- Closes the gap between a robot's elbow and its turning forearm, round a moving cable loop.
- Datum: the collar's shoulder on the forearm's axis, with z toward the elbow, in mm.
- The collar, which carries the part, has a 73 diameter shoulder at z 0 and above it a spigot of 67.95 diameter, 21 long.
- The spigot has four M3 threads at z 16, at 58 and 122 degrees to either side of the outward direction. Its wall there is 2.2 thick.
- The elbow's skirt, 72 outside diameter, ends at z 28.5. It stands still while the forearm turns 160 degrees each way, and the joint between them should look continuous.
- The cable loop stays within a 62.6 diameter.
- Only hands and light knocks load it; indoors.
- Yearly need: four.

Because the forearm turns under a fixed skirt, any runout shows at the joint. A turned ring keeps bore and outside concentric. I make it of 6061-T6, 72 mm outside to match the skirt and 68 mm inside, which slides on the 67.95 mm spigot.

It is 28 mm high and so stops 0.5 mm short of the skirt: a narrow line, but no rubbing. The 2 mm wall leaves the cable loop more than 2 mm of room above the spigot.

At the foot a bead of 75 mm, 4 mm high, stands 1 mm beyond the collar's shoulder and hides its edge. It slopes back to the 72 mm outside.

Four 3.4 mm cross holes at z 16 take M3 × 4 button screws. Through the 2 mm wall they enter the spigot by 2 mm, and don't come out into the cable's space.

The model, in FreeCAD:

```python
"""Forearm sleeve."""

import math
import FreeCAD as App
import Part
from FreeCAD import Vector

LEAD_IN = 0.4
Z = Vector(0, 0, 1)

CLEARANCE = {2: 2.4, 2.5: 2.9, 2.9: 3.4, 3: 3.4, 4: 4.5, 5: 5.5, 6: 6.6}

SLEEVE_D = 72
SLEEVE_Z = (-62, -34)
SLEEVE_BEAD = (75, 4)

(bead_d, bead), top = SLEEVE_BEAD, SLEEVE_Z[1] - SLEEVE_Z[0]
inner_r, outer_r, bead_r = (SLEEVE_D - 4) / 2, SLEEVE_D / 2, bead_d / 2

profile = Part.makePolygon([
    Vector(inner_r, 0, LEAD_IN),
    Vector(inner_r + LEAD_IN, 0, 0),
    Vector(bead_r - 0.5, 0, 0),
    Vector(bead_r, 0, 0.5),
    Vector(bead_r, 0, bead),
    Vector(outer_r, 0, bead + 1.5),
    Vector(outer_r, 0, top),
    Vector(inner_r, 0, top),
    Vector(inner_r, 0, LEAD_IN),
])
sleeve = Part.Face(profile).revolve(Vector(0, 0, 0), Z, 360)

# Radial clearance holes for the M3 button screws
holes = []
for a in (-122, -58, 58, 122):
    outward = Vector(math.cos(math.radians(a)), math.sin(math.radians(a)), 0)
    holes.append(Part.makeCylinder(CLEARANCE[3] / 2, outer_r + 1, Vector(0, 0, -46 - SLEEVE_Z[0]), outward))

result = sleeve.cut(holes)
Part.show(result)
```
